An optical code disc, 42 mm across, 0.5 mm thick, with a 12 mm bore and a weight of 1.7 g, has to turn with a motor's shaft at up to 2,000 rpm, and this part joins the two. The shaft's tail is 7.98 mm in diameter and 7.3 mm long from its shoulder; the disc's back must lie 1.5 mm behind that shoulder, with its lines facing the shoulder, and a cover closes the space 9.1 mm behind the shoulder. The 1,000 lines sit at 17.97 mm radius, so the disc must run true to a small part of their 0.11 mm pitch; service people take disc and hub off and put them back. 20,000 a year.

What counts here is that the disc runs true, so bore, spigot and disc face are turned in one chucking, from 6061 bar.

The 8 mm bore has 0.02 mm of play on the tail, and the 11.97 mm spigot has 0.03 mm in the disc's bore. Together, at nominal sizes, they put the disc at most 0.025 mm off centre, under a quarter of the lines' pitch. The disc is bonded to an 18 mm face round the spigot. The spigot is 1.5 mm long: pushed against the shaft's shoulder, it sets the disc's place with no gauge.

The load is next to nothing, so one M3 set screw holds the hub and lets service remove it. The body is 18 mm across because that leaves 5 mm of wall, the length of the screw, which then ends flush. With 5.8 mm behind the disc, the hub ends level with the shaft and 1.8 mm short of the cover.

The model, in OpenSCAD:

```openscad
// Disc hub. The code disc is bonded to its face at z = 0, round the spigot.

$fn = 96;

TAIL_BORE = 8;
DISC_BORE = 12;
DISC_HUB_D = 18;
DISC_HUB_L = 5.8;
DISC_HUB_EDGE = 0.3;
DISC_SPIGOT_D = DISC_BORE - 0.03;
DISC_SPIGOT_L = 1.5;

// A section through the axis, from (radius, z) corners.
module half_section() {
    polygon([
        [TAIL_BORE / 2, -DISC_HUB_L],
        [DISC_HUB_D / 2, -DISC_HUB_L],
        [DISC_HUB_D / 2, 0],
        [DISC_SPIGOT_D / 2, 0],
        [DISC_SPIGOT_D / 2, DISC_SPIGOT_L - DISC_HUB_EDGE],
        [DISC_SPIGOT_D / 2 - DISC_HUB_EDGE, DISC_SPIGOT_L],
        [TAIL_BORE / 2 + DISC_HUB_EDGE, DISC_SPIGOT_L],
        [TAIL_BORE / 2, DISC_SPIGOT_L - DISC_HUB_EDGE]
    ]);
}

module hub() {
    difference() {
        rotate_extrude() half_section();
        translate([0, 0, -DISC_HUB_L / 2])
            rotate([0, 90, 0])
                cylinder(d = 3, h = DISC_HUB_D);  // M3
    }
}

hub();
```
